- Holds the upper part of a console's front cover off its frame.
- Datum: the frame's middle, 605 mm above the floor; x across, y forward.
- Frame: two upright steel tubes, 20 mm square, centred at x ±85. Their front faces are at y 75, each with a 6 mm round hole on its centre line at this height.
- Cover: two round bosses, 18 mm in diameter, with flat ends at y 100 and centres at x ±50. Each takes an M4 screw with a captive washer, 12 mm in diameter, from behind. They are bonded on by hand in a jig and may be 1.5 mm off.
- Load: 60 N rearward on the cover, in the worst case all on one boss.
- It becomes part of the frame before coating.
- 300 a year.

The bosses end 25 mm in front of the uprights, so a shallow U reaches them: two legs at x ±85 and a web whose front face is at y 100. It is laser-cut from 2 mm steel with two bends, and welded on.

The web is 30 mm high. With 60 N on one boss, it sees 60 × 35 × 135 / 170 = 1,668 N·mm. At the screw hole 23 mm of height remains, so the stress is 1,668 / 15.3 = 109 MPa, within what DC01 bears. It gives by about 0.6 mm.

The holes at x ±50 are 7 mm, which lets an M4 screw follow a boss that is 1.5 mm off. Its 12 mm washer then still laps the hole's edge by 1 mm.

Each leg ends in a tab 5.4 mm wide and 3 long. Its diagonal is 5.8 mm, so it enters the upright's 6 mm hole and sets the bracket's place for welding without a fixture.

The part in CadQuery (millimetres):

```python
"""Chest bracket. The origin is the frame's middle, 605 mm above the floor, but y runs rearward here: the front is -y."""

import cadquery as cq

TUBE = 20
FRAME_X = 85
FRAME_Y = 65
SHEET, BEND_R = 2, 2
BRACKET_H = 30
TAB_W = 5.4
TAB_L = 3
FLOAT_HOLE = 7
FRONT_BRACKETS, FRONT_BOSS_X = {"chest": (605, 100), "waist": (385, 123), "hem": (240, 167)}, 50
SIDES = (-1, 1)
FRAME_END = FRAME_Y + TUBE / 2


def shell_bracket(leg_x, root, web, boss_at):
    """A U on two uprights. Its web looks along -y and has a wide hole for each boss."""
    inside = (
        cq.Workplane("XY", origin=(0, -web + SHEET, 0))
        .box(2 * leg_x - SHEET, web - root - SHEET, BRACKET_H, centered=(True, False, True))
        .edges("|Z and <Y")
        .fillet(BEND_R)
    )
    return (
        cq.Workplane("XY", origin=(0, -web, 0))
        .box(2 * leg_x + SHEET, web - root, BRACKET_H, centered=(True, False, True))
        .edges("|Z and <Y")
        .fillet(BEND_R + SHEET)
        .cut(inside)
        .copyWorkplane(cq.Workplane("XZ", origin=(0, -web, 0)))
        .pushPoints([(side * boss_at, 0) for side in SIDES])
        .hole(FLOAT_HOLE, SHEET)
    )


kind = "chest"

bracket = shell_bracket(FRAME_X, FRAME_END, FRONT_BRACKETS[kind][1], FRONT_BOSS_X)
tabs = (
    cq.Workplane("XY")
    .pushPoints([(side * FRAME_X, -FRAME_END) for side in SIDES])
    .box(SHEET, TAB_L, TAB_W, centered=(True, False, True))
)

result = bracket.union(tabs)
```
